The display of an outdoor flameproof instrument is read, and its optical keys are worked, through this removable front cover. Depths run from the rim, which meets a housing face 122 mm across.

1. It screws by hand over a spigot: M108 × 1.5, 14 mm long, with a 105 × 2.5 O-ring in a 105 mm groove over the first 3.15 mm.
2. It holds a glass disc 94 × 10 mm, set in cast resin. The resin joint must be at least 10 mm long, and metal mustn't touch the glass.
3. Behind the glass come a 0.5 mm film and a threaded ring, M100 × 1.5 and 8 mm thick.
4. The display is 87 mm across and reaches 31.2 mm deep; its visible field is 78 mm.
5. A slanted M3 set screw, tip 2.3 mm, locks the rim at about radius 57. Unscrewing to the next locking place may open the joint by 0.1 mm at most.
6. An inner explosion reaches 10 bar. 1,500 a year.

The opening is 83 mm, wider than the 78 mm field. The glass lies in a 96 mm bore against a 5 mm lip, with 1 mm of resin round it and 0.5 mm in front. Bonded length is 10 mm of rim plus 5.5 mm of lip, well over the 10 mm asked.

At 10 bar the glass pushes with 6.9 kN. On the lip's root that is about 21 MPa in bending.

A356 is gravity die cast, with 1.5° draft outside and twelve shallow notches that leave ribs for the grip. Thread, O-ring mouth and glass seat are then turned in one chucking, which keeps them concentric. The retaining ring's thread ends in a relief at a shoulder, so the ring stops there instead of squeezing the glass.

The plain mouth is 109.2 mm, squeezing the O-ring 16%. Engaged thread is 9.5 mm. Twenty-eight pockets in the rim give a locking place every 1.5 / 28 = 0.05 mm of travel.

The model, in CadQuery:

```python
"""Window cover."""

from math import radians, tan
import cadquery as cq

EDGE = 0.5  # break on turned edges
DRAFT = tan(radians(1.5))  # castings and mouldings
PITCH = 1.5
MOUTH_OVER = 1.2
MOUTH_L = 3.5
LEAD_IN, LEAD_IN_ANGLE = 0.5, 30
CASE_R = 61
COVER_THREAD = 108
SOCKET_THREAD_L, SOCKET_L = 16, 20
FRONT_L, NOSE_R, NOSE_CORNER = 53.5, 57.5, 3
RIM_L, BAND_L = 9, 26.5
NOTCHES, NOTCH_W, NOTCH_R, NOTCH_TURN = 12, 13, 59.3, 9
OPENING_D, OPENING_CORNER, LIP_T = 83, 2.5, 5
GLASS_T = 10
GLASS_BORE = 96
BED_T, SLIP_T = 0.5, 0.5
RETAINER_D = 100
RETAINER_THREAD_Z, RELIEF_D, RELIEF_W = 27, 100.5, 2.5
LIP_Z = FRONT_L - LIP_T
GLASS_Z = LIP_Z - BED_T - GLASS_T
SHOULDER_Z = GLASS_Z - SLIP_T
POCKETS, POCKET_R, POCKET_L, POCKET_W, POCKET_DEPTH = 28, 57.8, 10.5, 4, 1.2


def half_section(points):
    """The section of a round piece through (r, z) corners; a third number rounds that corner."""
    corners = [p[:2] for p in points]
    section = cq.Sketch().polygon(corners + corners[:1])
    for r, z, radius in (p for p in points if len(p) == 3):
        section = section.vertices(cq.NearestToPointSelector((r, z, 0))).fillet(radius).reset()
    return section


MOUTH_R, CORE_R = (COVER_THREAD + MOUTH_OVER) / 2, (COVER_THREAD - PITCH) / 2
COVER_MOUTH = [(MOUTH_R + LEAD_IN, 0), (MOUTH_R, LEAD_IN / tan(radians(LEAD_IN_ANGLE))), (MOUTH_R, MOUTH_L)]
COVER_SOCKET = [*COVER_MOUTH, (COVER_THREAD / 2, MOUTH_L), (COVER_THREAD / 2, SOCKET_THREAD_L), (CORE_R, SOCKET_THREAD_L), (CORE_R, SOCKET_L)]
COVER_RIM = [(CASE_R - EDGE, 0), (CASE_R, EDGE)]


def cover_body(outline):
    """A cover's outline, closed by the threaded socket and the rim with the lock's pockets."""
    body = (
        cq.Workplane("XZ")
        .placeSketch(half_section(COVER_RIM + outline + COVER_SOCKET[::-1]))
        .revolve(360, (0, 0, 0), (0, 1, 0))
    )
    pockets = (
        cq.Workplane("XY")
        .polarArray(POCKET_R, 0, 360, POCKETS)
        .slot2D(POCKET_L, POCKET_W, 90)
        .extrude(POCKET_DEPTH)
    )
    return body.cut(pockets)


outside = [(CASE_R, RIM_L), (CASE_R - (BAND_L - RIM_L) * DRAFT, BAND_L, 1), (NOSE_R, BAND_L, 1),
           (NOSE_R - (FRONT_L - BAND_L) * DRAFT, FRONT_L, NOSE_CORNER), (OPENING_D / 2 + LIP_T * DRAFT, FRONT_L, OPENING_CORNER)]
seats = [(OPENING_D / 2, LIP_Z), (GLASS_BORE / 2, LIP_Z), (GLASS_BORE / 2, SHOULDER_Z), (RELIEF_D / 2, SHOULDER_Z),
         (RELIEF_D / 2, SHOULDER_Z - RELIEF_W), (RETAINER_D / 2, SHOULDER_Z - RELIEF_W), (RETAINER_D / 2, RETAINER_THREAD_Z)]
cover = cover_body(outside + seats)

# notches between the grip ribs
notch_top = NOTCH_W + 2 * (BAND_L - RIM_L) * DRAFT
notch = (
    cq.Workplane("XY", origin=(NOTCH_R + NOTCH_W / 2, 0, RIM_L))
    .rect(NOTCH_W, NOTCH_W)
    .workplane(offset=BAND_L - RIM_L)
    .rect(notch_top, notch_top)
    .loft(ruled=True)
)
for i in range(NOTCHES):
    cover = cover.cut(notch.rotate((0, 0, 0), (0, 0, 1), NOTCH_TURN + i * 360 / NOTCHES))

result = cover
```
